Design the right-hand end of a survey drone's wing, from the joint with the outer panel to the tip. At the joint the section is 181 mm in chord, 11% thick with 3.5% camber. Over 335 mm of span it narrows to 22 mm, with the leading edge running 207 mm aft and the trailing edge 48 mm.

Distances at the joint are from the leading edge. A 14 mm carbon spar, swept 7°, stands out 42 mm at 52 mm. The panel has a 5.4 mm locating hole at 24 mm, and at 80 mm a pocket 14.5 deep, 10.6 wide and 6.5 mm high, with an M3 screw from below, 8.5 mm inside the joint. A 2 mm hinge wire stands out 6 mm at 75% chord and must be kept from creeping outboard. Hole, pocket and wire lie on the section's mean line; the spar's axis is 1.1 mm below it and rises 0.5° outboard. At 2 g the tip lifts 19 N. It works from −10 to +40 °C; 40 a year.

Lift of 19 N acts about 142 mm out, so the joint sees 2.7 N·m. The spar takes that in two bosses some 32 mm apart, at up to about 80 N, which nylon carries easily. I sinter the tip in PA12 with the span upright, so each layer is an aerofoil, and paint it.

The skin is 1.2 mm over three ribs. The last 60 mm is solid.

The spar's bore is 14.4 mm and runs 4 mm past its end: the tip slides on it as nylon and carbon shrink differently. A 5 mm peg stops twist, and a 14 × 10 × 6 mm tongue with an M3 insert fills the panel's pocket and holds the tip on.

A blind 4 mm hole takes the hinge wire's end and leaves it 2 mm of float. Slots in the ribs, a vent in the end rib and three 6 mm holes underneath let the powder out, and later drain water.

CAD program (CadQuery, mm):

```python
"""Wing tip right.

The origin is the aircraft's datum: the joint lies at x = -1165, with its leading edge at y = 4.6. y runs aft, z up.
The tip is drawn for the left side, at +x, and mirrored at the end.
"""

import math
import cadquery as cq

SKIN = 1.1
RIB = 1.2
END_RIB = 2
SLIDE = 0.4
PEG_D = 5
PEG_L = 5
END_FLOAT = 4  # room at each sliding end of a spar, for the nylon to shrink from 20 to -20 C and for the scatter of the prints
ESCAPE_D = 6  # ways out for loose powder, which then serve as drains
WING = [(150, -172, 127, -10, 11.5, 1.5), (300, -152, 125, -10, 11.8, 1.5), (435, -133, 126, -10, 12, 1.5),
        (800, -76, 153, -5, 11.5, 1.5), (1020, -33, 173, -2, 11.2, 1.2), (1200, 15, 189, 1, 11, 1),
        (1330, 61, 203, 5, 10.5, 0.8), (1400, 93, 212, 10, 10, 0.6), (1450, 127, 220, 15, 10, 0.5),
        (1485, 166, 228, 20, 10, 0.5), (1500, 212, 234, 23, 12, 0.5)]
CAMBER, EDGE_T = 3.5, 1  # % of the chord; the trailing edge's thickness
TIP_X = WING[-1][0]
WING_JOINTS = (790, 1165)  # the first is bonded and screwed, the tip is screwed on; set by the printer's room
TIP_SOLID_X, TIP_ESCAPE_X = 1440, (1245, 1320, 1425)
OUTER_SPAR_D = 14
OUTER_SPAR_L = 700
OUTER_SPAR_AT, OUTER_SPAR_SWEEP, OUTER_SPAR_RISE = (512, -24, 0), 7, 0.5
LOCKS = {3: ((14, 10, 6), 8.5, 5, 6)}  # by thread: tongue; the screw's place, its seat, its hole's depth
TIP_LOCK_SHARE = 0.44
AILERON_X = (800, 1155)
AILERON_HINGE = 0.75
WIRE_D = 2
EYE_X = (26, 185)
WIRE_FLOAT = 2


def between(rows, at):
    """A table's sizes at a station, on curves that pass through its rows and never overshoot them."""
    k = min(max(sum(row[0] <= at for row in rows) - 1, 0), len(rows) - 2)
    step = rows[k + 1][0] - rows[k][0]
    t = (at - rows[k][0]) / step

    def slope(j, i):
        p, q = ((rows[n + 1][i] - rows[n][i]) / (rows[n + 1][0] - rows[n][0]) for n in (max(j - 1, 0), min(j, len(rows) - 2)))
        return 2 * p * q / (p + q) if p * q > 0 else 0

    return [(1 - t) ** 2 * ((1 + 2 * t) * rows[k][i] + t * step * slope(k, i))
            + t ** 2 * ((3 - 2 * t) * rows[k + 1][i] + (t - 1) * step * slope(k + 1, i)) for i in range(1, len(rows[0]))]


def spread(a, b, count):
    return [a + (b - a) * k / (count - 1) for k in range(count)]


def bar(start, way, d, length):
    """A round bar from a point along a direction."""
    return cq.Solid.makeCylinder(d / 2, length, cq.Vector(start), cq.Vector(way))


def half_thickness(s, chord, thick):
    """NACA four-digit thickness at the share s of the chord, with a blunt trailing edge."""
    edge = min(EDGE_T, chord / 20)
    return thick / 20 * chord * (0.2969 * s ** 0.5 - 0.126 * s - 0.3516 * s ** 2 + 0.2843 * s ** 3 - 0.1036 * s ** 4) + edge / 2 * s


def mean_line(s, chord, camber):
    return camber / 100 * chord * (s * (0.8 - s) / 0.16 if s < 0.4 else (0.2 + 0.8 * s - s * s) / 0.36)


def foil_points(plane, chord, thick, camber, wall=0):
    """An aerofoil with its nose at the plane's origin; with a wall, the room inside it."""
    first, last = 1.5 * wall / chord, 1
    while wall and half_thickness(last, chord, thick) < wall + 0.6:
        last -= 0.0005
    points = []
    for k in range(-9, 10):
        s = first + (last - first) * (k / 9) ** 2
        half = half_thickness(s, chord, thick)
        rise = (half_thickness(s + 0.001, chord, thick) - half) / (0.001 * chord)
        height = mean_line(s, chord, camber) + math.copysign(half - wall * math.hypot(1, rise), k) * bool(k)
        points.append(plane.toWorldCoords((chord * s, height)))
    return points


def foil(*sizes):
    points = foil_points(*sizes)
    return cq.Wire.assembleEdges([
        cq.Edge.makeSpline(points, parameters=list(range(len(points)))),
        cq.Edge.makeLine(points[-1], points[0]),
    ])


def wing_station(x):
    """The plane, chord and thickness of the wing's section at x."""
    nose, tail, z, thick, incidence = between(WING, x)
    a = math.radians(incidence)
    plane = cq.Plane((x, nose, z + (tail - nose) / 2 * math.tan(a)), (0, math.cos(a), -math.sin(a)), (1, 0, 0))
    return plane, tail - nose, thick


def wing_section(x, wall=0):
    return foil(*wing_station(x), CAMBER, wall)


def wing_point(x, s):
    """The point of the wing's mean line at the share s of the chord, and half the thickness there."""
    plane, chord, thick = wing_station(x)
    return plane.toWorldCoords((chord * s, mean_line(s, chord, CAMBER))), half_thickness(s, chord, thick)


def wing_body(x0, x1, wall=0):
    # the sections crowd toward the tip
    stations = [x0 + (x1 - x0) * math.sin(a) / math.sin(1.4) for a in spread(0, 1.4, 14)]
    return cq.Workplane(obj=cq.Solid.makeLoft([wing_section(x, wall) for x in stations]))


# planes with x along the spar, the hinge and the lock
sweep, rise = math.radians(OUTER_SPAR_SWEEP), math.radians(OUTER_SPAR_RISE)
OUTER_SPAR = cq.Plane(
    OUTER_SPAR_AT,
    (math.cos(sweep) * math.cos(rise), math.sin(sweep), math.cos(sweep) * math.sin(rise)),
    (-math.sin(rise), 0, math.cos(rise)),
)
HINGE_ROOT, HINGE_TIP = (wing_point(x, AILERON_HINGE)[0] for x in AILERON_X)
AILERON = cq.Plane(
    HINGE_ROOT,
    HINGE_TIP - HINGE_ROOT,
    (HINGE_TIP - HINGE_ROOT).cross(HINGE_ROOT - wing_point(AILERON_X[0], 0.5)[0]),
)
AILERON_WIRE = (EYE_X[0] - 8, 356)  # where the hinge wire starts, and its length; its end stands out for pliers, under the tip
TIP_LOCK = cq.Plane(wing_point(WING_JOINTS[1], TIP_LOCK_SHARE)[0], OUTER_SPAR.xDir, -OUTER_SPAR.zDir)


def tongue(lock, size):
    (length, width, thick), inset, _, depth = LOCKS[size]
    body = (
        cq.Workplane("XY", origin=(-length, 0, 0))
        .box(length + 2, width, thick, centered=(False, True, True))
        .faces("<X").edges().chamfer(1)
    )
    # the seat of a heat-set insert, and room for the screw's tip
    body = body.cut(bar((-inset, 0, thick / 2), (0, 0, -1), size + 1, depth))
    return body.val().moved(cq.Location(lock))


def tongue_root(lock, size):
    width = LOCKS[size][0][1]
    return cq.Workplane(lock).moveTo(1.5, 0).box(9, width + 8, 40)


def spar_boss(x0, x1, y, d):
    return cq.Workplane("XY", origin=((x0 + x1) / 2, y, 0)).box(x1 - x0, d + 4, 80)


def rib(x):
    """A rib across the wing, with a slot for loose powder."""
    point, half = wing_point(x, 0.56)
    return (
        cq.Workplane("YZ", origin=(x, 0, 0))
        .rect(600, 90)
        .moveTo(point.y, point.z)
        .slot2D(2.1 * half, 1.05 * half)
        .extrude(RIB / 2, both=True)
    )


def wing_vent(x, share=0.56):
    """A hole through an end rib."""
    point, half = wing_point(x, share)
    return bar(point - cq.Vector(4, 0, 0), (1, 0, 0), 1.1 * half, 8)


def outer_spar_y(x):
    return OUTER_SPAR_AT[1] + (x - OUTER_SPAR_AT[0]) * math.tan(math.radians(OUTER_SPAR_SWEEP))


def outer_spar_bore(play):
    return bar(OUTER_SPAR.toWorldCoords((-0.5, 0, 0)), OUTER_SPAR.xDir, OUTER_SPAR_D + play, OUTER_SPAR_L + 0.5 + END_FLOAT)


def wing_peg(x, way, d, length):
    """A peg parallel to the outer spar that stops twist at the joint; way 1 points outboard."""
    along = OUTER_SPAR.xDir * way
    return bar(wing_point(x, 0.13)[0] - along, along, d, length + 1)


def wire_cap(hinge, wire):
    """The boss and the blind hole that keep a hinge wire in."""
    end = sum(wire) + WIRE_FLOAT
    boss = cq.Workplane(hinge).moveTo(end - 6, 0).box(16, 8, 40)
    return boss, bar(hinge.toWorldCoords((end, 0, 0)), -hinge.xDir, WIRE_D + 2, 14)


def make_wing_tip_left():
    start = WING_JOINTS[1]
    ribs = (start + 42, start + 115, start + 190)
    cap, cap_hole = wire_cap(AILERON, AILERON_WIRE)

    room = wing_body(start + END_RIB, TIP_SOLID_X, SKIN + 0.1)
    for x in ribs:
        room = room.cut(rib(x))
    room = (
        room
        .cut(spar_boss(start, start + 10, outer_spar_y(start + 5), OUTER_SPAR_D + 1))
        .cut(spar_boss(ribs[0] - 9, ribs[0] + END_FLOAT + 4, outer_spar_y(ribs[0]), OUTER_SPAR_D + 1))
        .cut(cap)
        .cut(tongue_root(TIP_LOCK, 3))
    )

    tip = (
        wing_body(start, TIP_X)
        .cut(room)
        .cut(outer_spar_bore(SLIDE))
        .cut(wing_vent(start))
        .cut(cap_hole)
    )
    for x in TIP_ESCAPE_X:
        tip = tip.cut(bar(wing_point(x, 0.4)[0], (0, 0, -1), ESCAPE_D, 20))
    return tip.union(wing_peg(start, -1, PEG_D, PEG_L)).union(tongue(TIP_LOCK, 3))


result = make_wing_tip_left().mirror("YZ")
```
